This chassis tub is the lower half of a robotic mower's watertight body, rained on and hosed down, 100,000 a year. From the ground under the drive axle's middle (x forward, z up), it takes a sealed lid at z 176; two drive units on the axle at z 122, each with a 58 mm spigot and four screws on 56 × 54 mm at y ±136, and 200 N shocks at y ±167; two caster seats at x −269, y ±82, z 134; a 42 × 60 × 71 mm battery from below at x −267, shut in by a sealed 72 × 90 mm hatch on four screws; a 100 × 150 mm circuit board centred at x 80, z 126; a contact plate under x 106; a skirt, screwed on from below at x −324, y ±39 and x −170, y ±156, z 157; and a small sensor board over each caster seat, at z 180. Below it a cutter slides 40 mm on two 10 mm rods at x −46 and −164, its 65 mm motor housing between them rising to z 155, while the height knob's shaft stands at x −52, y −63 and puts 87 N on its end stop.

The tub joins everything, so it is one moulding in glass-filled polypropylene, which is stiff, cheap and takes up little water. Walls are 4 mm, but 2.4 to 3 mm round the battery bay and the caster seats. It parts at the rim, and because the drive seats face sideways, each needs a slide.

The rim has a groove 5 mm wide and 3 mm deep for a gasket, with the lid's screw bosses outside it, so the screws need no seals. The cutter moves in an open well whose roof is at z 145, with a dome to z 158 that clears the motor housing by 3 mm. Ribs tie the well to the side walls.

The front rod gets seats for two bushes 44 mm apart, centre to centre. The rear rod gets a slot, 10.5 mm along x and 10.2 mm across, which guides it sideways but forgives an error in rod spacing. The knob's end stop is a 3 mm rib braced by two cross walls almost up to where it is hit.

The part in CadQuery (millimetres):

```python
"""Tub."""

import math
import cadquery as cq

DRAFT = 0.7
WALL = 3.0
FAR = 500
PILOT = 3.3
BOSS_D = 8.4
SMALL_PILOT = 2.3
SMALL_BOSS = 6.2
SMALL_DEEP = 8.6
LEAD_IN = 0.8
AXLE_Z = 122
CASTER_X = -269
CASTER_Y = 82
CUTTER_X = -105
DIAL_X = -52
DIAL_Y = -63
SHELF_Z = 157
SKIRT_SCREWS = [(-324, 39), (-170, 156)]
MOTOR_Y = 34
MOTOR_D = 42
BLOCK = (74, 73)
BLOCK_Y = 102
BLOCK_FACE_Y = 136
SPIGOT_D = 58
BLOCK_SCREWS = [(x, z) for x in (-28, 28) for z in (-27, 27)]
SPLIT_Z = 176
SEAT_R = 29
SEAT_PCD = 43
SEAT_ANGLES = (60, 180, 300)
TOWER_Z = 174
TUB_WALL, KEEL_Z, FLOOR_Z, REAR_FLOOR_Z, RECESS_Z, RAMP = 4, 85, 110, 126, 134, (-228, -45)
TUB_PLAN = [(-314, 124, 41), (80, 124, 10), (94, 136, 10), (128, 136, 14), (149, 70, 100)]
LID_SCREWS = [(-322.5, 70), (-262, 132.5), (-150, 132.5), (-60, 132.5), (66, 132.5), (146, 108), (157.5, 40)]
GROOVE = (-1.8, 3.2)
GROOVE_DEEP = 3
WING, WING_FOOT = [(129, 122), (129, 160), (143, 157)], (120, 134.5)  # the beam runs on as a wall in front of each wheel; its foot fills the corner at the tub
BEAM_PLAN = [(133, 38, 3), (170, 38, 3), (170, 150, 3), (107, 150, 3), (133, 68, 80)]
WELL_R, WELL_Z, WELL_FRONT_X, DOME_R, DOME_Z = 100, 145, -42, 36, 158
HATCH_X, HATCH, BAY, BAY_Z = -267, (72, 90), (44, 62), 204
PACK_SOCKET_Z, PACK_SOCKET_Y = BAY_Z + 10.5, 21  # the socket that the pack slides into
HATCH_SCREWS = [(HATCH_X + x, y) for x in (-28.5, 28.5) for y in (-37, 37)]
CONTACT = (106, 8)
NOSE_SCREWS = [(96, 24), (134, 24)]
WELL_RIBS = (62, 90, 118, 140, 160)  # degrees round the well, on each side
FLOOR_RIB_XS = (44, 66, 86)
FLOOR_RIB_YS = (-90, -52, 52, 90)
WELL_GROMMET = (-160, 55)
BLADE_LEAD_D = 5.2
WELL_HOLE = 16
LABEL_PLAN, SCOOP_PLAN = (26, 78, -50, 50), (-310, -296, -14, 14)  # the sunk field for the rating plate, and a finger's room behind the hatch
FORK, FORK_OVER, FORK_PINCH, FORK_PITCH = (1.8, 11), 5, 0.3, 9  # a fork's tip, its height over the lead, and how much narrower than the lead its slot is
SIDE_FORKS, SIDE_LEAD_Z, ROOF_FORK, ROOF_LEAD_Z = [(-185, 108), (-65, 115), (30, 95)], 148, (-48, 54), 156
TUB_FORKS = {  # by lead: its diameter, its height and the places of its forks
    "left lift": (3.6, SIDE_LEAD_Z, SIDE_FORKS), "right lift": (3.6, SIDE_LEAD_Z, [(x, -y) for x, y in SIDE_FORKS]),
    "pack signal": (3.6, SIDE_LEAD_Z, [(x, FORK_PITCH - y) for x, y in SIDE_FORKS]),
    "blade": (BLADE_LEAD_D, ROOF_LEAD_Z, [ROOF_FORK]), "battery": (5.2, ROOF_LEAD_Z, [(SIDE_FORKS[0][0], 82), (ROOF_FORK[0], ROOF_FORK[1] + FORK_PITCH)]),
}
ROD_X = 59
GUIDE_ZS = (105, 163)
BUSH_SEAT = 12
ROD_SLOT = (10.5, 10.2)
CAM_Z = 158
DETENT_R = 21
DETENT_BALL = 6
DETENT_SEAT_Z = 137.7
STOP_ANGLE = 205
STANDOFF = 6
MAIN_AT = (80, 0, 126)
MAIN_HOLES = [(-44, 69), (-44, -69), (44, 69), (44, -69), (-27, -20), (14, 0)]
HALL_HOLES = [(-11, 0), (11, 0)]


def slope(degrees=DRAFT):
    return math.tan(math.radians(degrees))


def polar(r, degrees, centre=(0, 0)):
    return (centre[0] + r * math.cos(math.radians(degrees)), centre[1] + r * math.sin(math.radians(degrees)))


def both(places):
    """Places on the left, and their twins on the right."""
    return [(p[0], side * p[1], *p[2:]) for p in places for side in (1, -1)]


def closed(half):
    """A left half outline that runs from tail to nose, completed by its right half."""
    return [*half, *[(p[0], -p[1], *p[2:]) for p in half[::-1] if p[1]]]


def post(at, z0, z1, d, draft=DRAFT):
    """A round pin, d across at z0, that narrows toward z1; a negative draft widens it."""
    way = cq.Plane(cq.Vector(at[0], at[1], z0), cq.Vector(1, 0, 0), cq.Vector(0, 0, z1 - z0))
    high = abs(z1 - z0)
    pin = cq.Solid.makeCone(d / 2, d / 2 - high * slope(draft), high) if draft else cq.Solid.makeCylinder(d / 2, high)
    return pin.moved(way.location)


def bore_for(at, mouth, floor, d):
    """A straight seat for a seal or a bush, with a lead-in at its mouth."""
    return post(at, mouth, floor, d, 0).fuse(post(at, mouth, mouth + math.copysign(LEAD_IN, floor - mouth), d + 2 * LEAD_IN * slope(30), 30))


def legs(corners):
    """The directions in which an outline reaches and leaves each of its corners."""
    ways = [(cq.Vector(*b[:2]) - cq.Vector(*a[:2])).normalized() for a, b in zip(corners, [*corners[1:], corners[0]])]
    return [(ways[k - 1], ways[k]) for k in range(len(ways))]


def grown(corners, grow):
    """Corners (x, y, radius), moved outward by grow."""
    hand = math.copysign(1, sum(cq.Vector(*corners[k - 1][:2]).cross(cq.Vector(*c[:2])).z for k, c in enumerate(corners)))
    moved = []
    for corner, (a, b) in zip(corners, legs(corners)):
        tip = cq.Vector(*corner[:2]) + cq.Vector(a.y + b.y, -a.x - b.x) * (hand * grow / (1 + a.dot(b)))
        moved.append((tip.x, tip.y, max(corner[2] + grow * math.copysign(1, a.cross(b).z * hand), 0.4) if len(corner) > 2 and corner[2] else 0))
    return moved


def outline(corners, grow=0.0, z=0.0):
    """A wire through corners (x, y, radius), moved outward by grow."""
    bends, count = [], len(corners)
    for (x, y, r), (a, b) in zip(grown(corners, grow), legs(corners)):
        tip, half = cq.Vector(x, y, z), a.getAngle(b) / 2
        bends.append((tip - a * (r * math.tan(half)), tip + (b - a).normalized() * (r / math.cos(half) - r), tip + b * (r * math.tan(half)), r))
    edges = []
    for k, (start, middle, end, r) in enumerate(bends):
        if r:
            edges.append(cq.Edge.makeThreePointArc(start, middle, end))
        following = bends[(k + 1) % count][0]
        assert (following - end).dot(legs(corners)[k][1]) > 0, f"the radii at {corners[k]} overlap"
        edges.append(cq.Edge.makeLine(end, following))
    return cq.Wire.assembleEdges(edges)


def oblong(x0, x1, y0, y1, r=0):
    return [(x0, y0, r), (x1, y0, r), (x1, y1, r), (x0, y1, r)]


def pad(corners, z0, z1, grow=0.0, draft=DRAFT):
    """An outline at z0, drawn to z1 with draft; a negative draft widens it."""
    return cq.Solid.makeLoft([outline(corners, grow, z0), outline(corners, grow - abs(z1 - z0) * slope(draft), z1)], True)


def rib(a, b, z0, z1, thick=2.0):
    """A straight rib from a to b with its root at z0."""
    side = cq.Vector(a[1] - b[1], b[0] - a[0]).normalized() * (thick / 2)
    return pad([(p[0] + s * side.x, p[1] + s * side.y) for p, s in ((a, 1), (a, -1), (b, -1), (b, 1))], z0, z1)


def gusset(foot, top, z0, z1):
    """A web that shrinks from one oblong (x0, x1, y0, y1) at z0 to another at z1."""
    return cq.Solid.makeLoft([outline(oblong(*foot), 0, z0), outline(oblong(*top), 0, z1)], True)


def turned(corners):
    """A half section (radius, z, corner radius), revolved about Z."""
    face = cq.Face.makeFromWires(outline(corners)).moved(cq.Plane.named("XZ").location)
    return cq.Solid.revolve(face, 360.0, cq.Vector(0, 0, 0), cq.Vector(0, 0, 1))


def across(corners):
    """A side view (x, z, corner radius), drawn through from -FAR to FAR."""
    face = cq.Face.makeFromWires(outline(corners, 0, FAR)).moved(cq.Plane.named("XZ").location)
    return cq.Solid.extrudeLinear(face, cq.Vector(0, 2 * FAR, 0))


def centred(at, size, r=0):
    return oblong(at[0] - size[0] / 2, at[0] + size[0] / 2, at[1] - size[1] / 2, at[1] + size[1] / 2, r)


def shifted(places, by):
    return [(p[0] + by[0], p[1] + by[1]) for p in places]


CASTERS = both([(CASTER_X, CASTER_Y)])
RODS = [(CUTTER_X + ROD_X, 0), (CUTTER_X - ROD_X, 0)]
BUSH_SCREW = (RODS[0][0], 11.3)  # its washer keeps the upper bush in
PACK_SOCKET_SCREWS = both([(HATCH_X, PACK_SOCKET_Y)])
DIAL = (DIAL_X, DIAL_Y)
DETENT = polar(DETENT_R, 180, DIAL)
SEAT_SCREWS = [polar(SEAT_PCD / 2, angle, at) for at in CASTERS for angle in SEAT_ANGLES]
LIFT_SENSOR_SCREWS = [p for at in CASTERS for p in shifted(HALL_HOLES, at)]


def on_axle(side):
    """Where a drive unit lies: its z points outward on that side."""
    return cq.Location(cq.Vector(0, 0, AXLE_Z), cq.Vector(1, 0, 0), -90.0 * side)


def well(depth):
    """The open well over the cutter, with its pocket between the motors and the dome over the blade motor."""
    bowl = turned([(0, 90), (WELL_R + 2 + depth, 90), (WELL_R - 6 + depth, WELL_Z + depth, 6 + depth), (DOME_R + 0.3 + depth, WELL_Z + depth), (DOME_R + depth, DOME_Z + depth, 1 + depth), (0, DOME_Z + depth)])
    room = pad([(-FAR, -FAR), (WELL_FRONT_X, -FAR), (WELL_FRONT_X, -19, 6), (-13, -19, 9), (-13, 19, 9), (WELL_FRONT_X, 19, 6), (WELL_FRONT_X, FAR), (-FAR, FAR)], 90, 170, depth, 1)
    return bowl.translate(cq.Vector(CUTTER_X, 0, 0)).intersect(room)


def tub_body(depth=0.0):
    """The tub as one solid block, or the room inside it."""
    low = KEEL_Z + depth
    floor = across([(-FAR, 60), (-FAR, REAR_FLOOR_Z + depth), (RAMP[0], REAR_FLOOR_Z + depth, 200), (RAMP[1], FLOOR_Z + depth, 200), (FAR, FLOOR_Z + depth), (FAR, 60)])
    r = MOTOR_D / 2 + 1 + TUB_WALL - depth
    bulge = turned([(0, MOTOR_Y - 6 + depth), (r, MOTOR_Y - 5 + depth), (r, BLOCK_Y - 14), (r + 7.3, BLOCK_Y + 1), (r + 7.3, BLOCK_Y + 8), (0, BLOCK_Y + 8)])
    keels = [bulge.moved(on_axle(side) * cq.Location(cq.Vector(0, 0, 0), cq.Vector(0, 0, 1), -90.0 * side)) for side in (1, -1)]
    for side in (1, -1):
        keels += [pad([(x, side * y, r) for x, y, r in plan], FLOOR_Z + 12, 70, -depth, 1.5) for plan in (oblong(-BLOCK[0] / 2, BLOCK[0] / 2, BLOCK_Y, 150, 6), BEAM_PLAN)]
    hollows = [well(depth), pad(centred((HATCH_X, 0), HATCH, 8), 120, RECESS_Z + depth, 0.5 + depth * 0.6, 1)]
    bay, tower = [pad(centred((HATCH_X, 0), BAY, 5), 130, BAY_Z + wall * 0.7, wall * 0.7) for wall in (depth, TUB_WALL)]
    for at in CASTERS:
        hollows += [post(at, 120, RECESS_Z + depth, 2 * (SEAT_R + 0.5 + depth * 0.6), 1), post(at, 130, TOWER_Z - 0.7 * (TUB_WALL - depth), 29.2 + 1.5 * depth)]
    body = pad(closed(TUB_PLAN), SPLIT_Z + depth, low, -depth, 1).cut(floor.cut(*keels))
    return (body if depth else body.fuse(tower)).cut(bay, *hollows)


def tub_ribs():
    """Ribs from the well to the walls, a grid on the floor under the main board, and the leads' forks."""
    ribs = [rib(polar(WELL_R - 4, side * angle, (CUTTER_X, 0)), polar(WELL_R + 38, side * angle, (CUTTER_X, 0)), FLOOR_Z, WELL_Z - 5, 2.8) for angle in WELL_RIBS for side in (1, -1)]
    ribs += [rib((x, -130), (x, 130), FLOOR_Z, MAIN_AT[2] - 4, 2.5) for x in FLOOR_RIB_XS]
    ribs += [pad(centred(at, FORK), z + FORK_OVER, FLOOR_Z, draft=-DRAFT) for _, z, places in TUB_FORKS.values() for at in places]
    return ribs + [rib((FLOOR_RIB_XS[0], y), (122, y), FLOOR_Z, MAIN_AT[2] - 4, 2.5) for y in FLOOR_RIB_YS]


def block_webs():
    """A small web ahead of and behind each axle block."""
    half, y = BLOCK[0] / 2, BLOCK_Y + 7
    return [gusset((-half - 10, half + 10, side * y - 1.4, side * y + 1.4), (1 - half, half - 1, side * y - 1.1, side * y + 1.1), FLOOR_Z + 1, FLOOR_Z - 11) for side in (1, -1)]


def axle_seat(side):
    """The ring and the four bosses that take a drive unit, and their holes."""
    bosses = [post((0, 0), 121, BLOCK_FACE_Y - 2, SPIGOT_D + 6.6), *[post(p, 121, BLOCK_FACE_Y, BOSS_D + 0.4) for p in BLOCK_SCREWS]]
    holes = [post((0, 0), BLOCK_FACE_Y, 116, SPIGOT_D + 0.7), *[post(p, BLOCK_FACE_Y + 1, 123, PILOT + 0.15) for p in BLOCK_SCREWS]]
    return [s.moved(on_axle(side)) for s in bosses], [s.moved(on_axle(side)) for s in holes]


def wing_plan():
    (x, root), (_, knee), (tip, end), half = *WING, TUB_WALL / 2
    return [(WING_FOOT[0], root, 0), (x + half, root, 0), (x + half, knee - half, 1), (tip, end - half, 0), (tip, end + half, 0), (x - half, knee + half + 0.8, 5), (x - half, WING_FOOT[1], 2), (*WING_FOOT, 0)]


def tub_rim():
    """The rim, still without its gasket channel, the wings, the lid's screw bosses and the outriggers for the skirt."""
    plan = closed(TUB_PLAN)
    parts = [pad(plan, SPLIT_Z, SPLIT_Z - 6, 5.2, 1).cut(pad(plan, SPLIT_Z + 1, SPLIT_Z - 7, -2, 1))]
    for side in (1, -1):
        parts.append(cq.Solid.makeLoft([outline([(x, side * y, r) for x, y, r in wing_plan()], grow, z) for z, grow in ((SPLIT_Z, 0), (KEEL_Z, (KEEL_Z - SPLIT_Z) * slope(0.55)))], True))
    for x, y in both(LID_SCREWS) + both(SKIRT_SCREWS):
        skirt = (x, abs(y)) in SKIRT_SCREWS
        inward = cq.Vector(0, -y) if abs(y) > 120 else cq.Vector(-x, -y * 0.4 * (abs(y) > 100))
        root = cq.Vector(x, y) + inward.normalized() * (abs(y) - 122.5 if abs(y) > 120 else 11.5 if skirt else 10)
        parts += [post((x, y), SPLIT_Z, SHELF_Z, BOSS_D + 0.6), rib((x, y), (root.x, root.y), SPLIT_Z, SHELF_Z + 2, 2.8)]
        if abs(y) > 150:
            parts.append(pad([(x - 3, y), (x + 3, y), (x + 13, math.copysign(128, y)), (x - 13, math.copysign(128, y))], SPLIT_Z, SPLIT_Z - WALL))
    return parts


def tub_fittings():
    """Bosses, guides and posts inside the tub and its well, and the holes in them."""
    roof, (guide_low, guide_high) = WELL_Z + 1, GUIDE_ZS
    floor, recess = FLOOR_Z + 1, RECESS_Z + 1
    parts = [post(p, recess, RECESS_Z + 14, BOSS_D + 0.3) for p in SEAT_SCREWS + HATCH_SCREWS]
    holes = [post(p, RECESS_Z - 1, RECESS_Z + 11.5, PILOT + 0.15) for p in SEAT_SCREWS + HATCH_SCREWS]
    for places, foot, top, end in ((shifted(MAIN_HOLES, MAIN_AT), floor, MAIN_AT[2], floor + 2.5), (LIFT_SENSOR_SCREWS, TOWER_Z - 1, TOWER_Z + STANDOFF, TOWER_Z + STANDOFF - SMALL_DEEP), (PACK_SOCKET_SCREWS, BAY_Z + 1, PACK_SOCKET_Z, PACK_SOCKET_Z - SMALL_DEEP)):
        parts += [post(p, top, foot, SMALL_BOSS, -DRAFT) for p in places]
        holes += [post(p, top + 1, end, SMALL_PILOT + 0.1) for p in places]
    parts += [post(p, TOWER_Z - 2, TOWER_Z - 4.5, SMALL_BOSS + 0.8) for p in LIFT_SENSOR_SCREWS]
    parts += [post(p, floor, FLOOR_Z + 10.5, SMALL_BOSS + 0.2) for p in both(NOSE_SCREWS)]
    holes += [post(p, FLOOR_Z - 1, FLOOR_Z + 8.3, SMALL_PILOT + 0.1) for p in both(NOSE_SCREWS)]
    for p in both([CONTACT]):
        holes += [post(p, FLOOR_Z - 1, FLOOR_Z + 5, 4.2, 0), post(p, FLOOR_Z - 1, FLOOR_Z + 2, 6.4, 0)]
    for at in RODS:
        parts += [post(at, roof, guide_low, 21), post(at, roof, guide_high, 18)]
        holes.append(bore_for(at, guide_low, guide_low + 4, 16))
    front, rear = RODS  # the front rod runs in two pressed bushes; the rear one in a slot, which takes up the error in their distance
    holes += [bore_for(front, guide_low + 4, guide_low + 14, BUSH_SEAT), bore_for(front, guide_high, guide_high - 10, BUSH_SEAT), post(front, guide_low + 13, guide_high - 9, 11.4, 0.55)]
    holes += [post(rear, guide_low, guide_high - 10, 13), pad(centred(rear, ROD_SLOT, 5), guide_high - 11, guide_high + 1, draft=-0.55)]
    parts.append(post(BUSH_SCREW, roof, guide_high, BOSS_D + 0.3))
    holes.append(post(BUSH_SCREW, guide_high + 1, guide_high - 13, PILOT + 0.15))
    parts += [post(DIAL, WELL_Z - 3, CAM_Z - 0.2, 18.4).cut(well(1)), post(DIAL, CAM_Z - 1, CAM_Z + 16, 13.7)]
    holes += [post(DIAL, WELL_Z - 8, CAM_Z - 3.5, 11.5), post(DIAL, CAM_Z - 4, CAM_Z + 13.5, 8)]
    parts += [post(DETENT, roof, CAM_Z - 0.7, 11.6), post(DETENT, roof, DETENT_SEAT_Z - 2.5, 11.6)]
    holes.append(post(DETENT, CAM_Z, DETENT_SEAT_Z, DETENT_BALL + 0.6, 0.55))
    parts.append(rib(polar(32, STOP_ANGLE, DIAL), polar(40, STOP_ANGLE, DIAL), roof, CAM_Z + 4, 3.1))
    parts += [rib(polar(r, STOP_ANGLE - 13, DIAL), polar(r, STOP_ANGLE + 13, DIAL), roof, CAM_Z - 0.7, 2.6) for r in (34.5, 39.5)]  # these brace the knob's stop
    holes += [post(WELL_GROMMET, WELL_Z - 1, WELL_Z + 5, WELL_HOLE, 0), pad(centred((HATCH_X, 0), (14, 30), 5), BAY_Z - 1, BAY_Z + 4, draft=0)]
    holes += [pad(oblong(*LABEL_PLAN, 4), FLOOR_Z, FLOOR_Z + 0.4, draft=30), pad(oblong(*SCOOP_PLAN, 6.5), REAR_FLOOR_Z, REAR_FLOOR_Z + 2, draft=50)]
    holes += [pad(centred(at, (6, d - FORK_PINCH)), z - d / 2 - 0.5, z + FORK_OVER + 1, draft=-DRAFT) for d, z, places in TUB_FORKS.values() for at in places]
    return parts, holes


def group(shapes):
    """Several shapes on one workplane, to be joined or cut together."""
    return cq.Workplane("XY").newObject(shapes)


plan, (parts, holes), seats = closed(TUB_PLAN), tub_fittings(), [axle_seat(side) for side in (1, -1)]
channel = pad(plan, SPLIT_Z - GROOVE_DEEP, SPLIT_Z + 1, GROOVE[1], -1).cut(pad(plan, SPLIT_Z - GROOVE_DEEP, SPLIT_Z + 1, GROOVE[0], 1))
tub = (
    cq.Workplane(obj=tub_body())
    .union(group(tub_rim() + block_webs()))
    .union(group([s for seat in seats for s in seat[0]]))
    .cut(group([tub_body(TUB_WALL).cut(*tub_ribs())]))
    .union(group(parts))
    .cut(group([channel]))
    .cut(group([post(p, SPLIT_Z + 1, SHELF_Z - 1, PILOT + 0.2, 0.55) for p in both(LID_SCREWS + SKIRT_SCREWS)]))
    .cut(group(holes + [s for seat in seats for s in seat[1]]))
)

result = tub
```
